A bar with stretched cutting wires rides up and down a column on two wheeled plates. Please design the plate. The bar is live at 31 V DC and the column is earthed, so no current may pass between them.

Positions from the plate's centre, across and up:

- Wheel axles in steel sleeves 15 mm across: at +41, ±38 (fixed wheels), and at -41, +37.25 and -38.75 (adjustable wheels).
- Live bar, through sleeves 10 mm across: at 0, ±30.
- Lifting bracket, through sleeves 10 mm across: at +37, ±9.

The sleeves are made to suit your thickness and take the clamping of all screws. The wires pull one plate away from the column with 80 N and twist it about the upright axis with 8 N m. Dry workshop. Quantity: 48 a year.

Because the plate itself must insulate, metal is out. Acrylic is stiff enough and comes off the laser in its final shape, with no tooling for 48 a year. It then needs annealing.

The worst bending is at the bar. The wheels on one side pull with 80 / 2 + 8000 / 82 = 138 N, at 41 mm. Across the two bar holes the plate, 116 high and 10 thick, has about 1590 mm³, so the stress is 3.6 MPa. That is low, as it should be in a material that crazes under lasting load.

Holes are 0.2 mm larger than the sleeves, which are bonded in with epoxy, so no press fit strains the acrylic. The laser does leave stress round the holes, where wet epoxy can craze it, so the cut plates are annealed at 80 °C for 4 hours and cooled slowly before the sleeves go in. The outline of 124 x 116 mm leaves at least 11.6 mm between any hole and an edge. Corners have an 18 mm radius.

The part in CadQuery (millimetres):

```python
"""Harp plate. Clear acrylic: it insulates the live harp from its column."""

import cadquery as cq

BOTH = (-1, 1)
CELL = 30
PLATE_T = 6
ACRYLIC_T = 10
M5_AXLE_THROW = 0.75
SMALL_WHEEL_D = 22
WHEEL_PRELOAD = 0.03  # of the tread on its track
SMALL_WHEEL_R = SMALL_WHEEL_D / 2 - WHEEL_PRELOAD
SMALL_WHEEL_U = CELL + SMALL_WHEEL_R
AXLE_BUSH_D = 15
SCREW_BUSH_D = 10
BOND_PLAY = 0.2
T5_D = 50.1
T5_BELT_T = 1
BELT_BACK = T5_D / 2 + T5_BELT_T
DOG_T = 10
DOG_SCREW = 9
DOG_U = BELT_BACK + PLATE_T + DOG_T / 2
HARP_PLATE_W = 124
HARP_PLATE_H = 116
HARP_WHEEL = 38
HARP_SCREWS = [(0, s * 30) for s in BOTH]
HARP_BUSHES = {"Axle bush": [(SMALL_WHEEL_U, s * HARP_WHEEL) for s in BOTH], "Eccentric bush": [(-SMALL_WHEEL_U, s * HARP_WHEEL - M5_AXLE_THROW) for s in BOTH],
               "Screw bush": [(DOG_U, s * DOG_SCREW) for s in BOTH], "Bar bush": HARP_SCREWS}

fixed, pilots, dog_screws, bar_screws = HARP_BUSHES.values()

result = (
    cq.Workplane("XY")
    .box(HARP_PLATE_W, HARP_PLATE_H, ACRYLIC_T)
    .edges("|Z")
    .fillet(18)
    .faces(">Z")
    .workplane(origin=(0, 0, 0))
    .pushPoints(fixed + pilots)
    .hole(AXLE_BUSH_D + BOND_PLAY)
    .pushPoints(bar_screws + dog_screws)
    .hole(SCREW_BUSH_D + BOND_PLAY)
)
```
